A spur pair beside a robot's wheel runs in grease, and this part covers it and holds the axle's outer bearing. All depths are from the flat plate that it closes against. The gear, 111.3 mm over its tips, lies on the axle and reaches 11 mm with its hub; the pinion, 30 mm over its tips, lies 68.125 mm to one side and reaches 10.5 mm. The bearing, a 6901 of 24 x 6 mm, follows from 11 to 17 mm and takes up to 665 N. The wheel's hub enters it with an 18 mm nose and widens to 26 mm at a depth of 20 mm. Two 4 mm dowels stand 6 mm out of the plate at (-45, -45) and (70, 22) from the axle. Five M4 cap screws hold it, on a 65 mm radius at 32.5, 90, 180, 270 and 327.5° from the pinion's direction. 200 are needed each year.

The bearing seat must line up with another in the plate, so seat, joint face and dowel holes are finished in one set-up, milled from 6061. A casting would need the same machining, and 200 a year would hardly repay its pattern.

The gear room is 11 mm deep, with radii of 57 and 16.5 mm: about 1.4 mm round the gear's tips and 1.5 mm round the pinion's. A 4 mm roof closes it. Over the bearing a 36 mm boss rises to 19 mm, 1 mm short of the turning hub. Its lip is bored to 21 mm, which retains the outer ring and clears the hub's nose. The seat is 0.2 mm deeper than the bearing needs, so that closing the case doesn't load it endwise. The dowel holes are 4.03 mm, an easy slide for removal, and 8 mm deep so that the pins never bottom.

CAD program (OpenSCAD, mm):

```openscad
// Gear case. Closes the spur pair in grease and carries the outer bearing; its open face lies on z = 0.

$fn = 96;
FN_LARGE = 360;
eps = 0.01;

CLEAR = 4.5;
LEAD_IN = 0.3;
MODULE = 1.25;
PINION_TEETH = 22;
GEAR_TEETH = 87;
MOTOR_X = MODULE * (PINION_TEETH + GEAR_TEETH) / 2;
BEARING_D = 24;
BEARING_W = 6;
BEARING_LIP_D = 21;
BEARING_CHAMFER = 0.4;
END_FLOAT = 0.2;  // of the outer bearing in its seat
CASE_H = 15;
CASE_ROOM = 11;
CASE_BOSS_D = 36;
CASE_BOSS_H = 19;
CASE_R = 60;
CASE_LOBE_R = 26;
CASE_EAR_R = 5.5;
GEAR_ROOM_R = 57;
PINION_ROOM_R = 16.5;
ROOM_FILLET = 3;
CASE_SCREWS = [for (a = [32.5, 90, 180, 270, 327.5]) 65 * [cos(a), sin(a)]];
CASE_SINK = [8, 2];
DOWELS = [[-45, -45], [70, 22]];
DOWEL_DEPTH = 8;
DOWEL_SLIP_D = 4.03;

// Rounds about the gear, the pinion, the five screws and the first dowel, joined by their common tangents.
module case_outline() {
    hull() {
        circle(CASE_R, $fn = FN_LARGE);
        translate([MOTOR_X, 0]) circle(CASE_LOBE_R, $fn = FN_LARGE);
        for (p = concat(CASE_SCREWS, [DOWELS[0]]))
            translate(p) circle(CASE_EAR_R);
    }
}

module gear_room() {
    offset(r = -ROOM_FILLET) offset(delta = ROOM_FILLET) {
        circle(GEAR_ROOM_R, $fn = FN_LARGE);
        translate([MOTOR_X, 0]) circle(PINION_ROOM_R, $fn = FN_LARGE);
    }
}

module bearing_seat() {
    r = BEARING_D / 2;
    lip_r = BEARING_LIP_D / 2;
    shoulder = CASE_ROOM + BEARING_W + END_FLOAT;
    rotate_extrude()
        polygon([
            [0, CASE_ROOM - 1],
            [r + BEARING_CHAMFER, CASE_ROOM - 1],
            [r + BEARING_CHAMFER, CASE_ROOM],
            [r, CASE_ROOM + BEARING_CHAMFER],
            [r, shoulder],
            [lip_r, shoulder],
            [lip_r, CASE_BOSS_H + eps],
            [0, CASE_BOSS_H + eps]
        ]);
}

module screw_hole() {
    translate([0, 0, -eps]) cylinder(d = CLEAR, h = CASE_H + 2 * eps);
    translate([0, 0, CASE_H - CASE_SINK[1]]) cylinder(d = CASE_SINK[0], h = CASE_SINK[1] + eps);
}

module dowel_hole() {
    r = DOWEL_SLIP_D / 2;
    rotate_extrude()
        polygon([
            [0, -eps],
            [r + LEAD_IN + eps, -eps],
            [r, LEAD_IN],
            [r, DOWEL_DEPTH],
            [0, DOWEL_DEPTH]
        ]);
}

difference() {
    union() {
        linear_extrude(CASE_H) case_outline();
        cylinder(d = CASE_BOSS_D, h = CASE_BOSS_H);
    }
    translate([0, 0, -eps]) linear_extrude(CASE_ROOM + eps) gear_room();
    bearing_seat();
    for (p = CASE_SCREWS) translate(p) screw_hole();
    for (p = DOWELS) translate(p) dowel_hole();
}
```
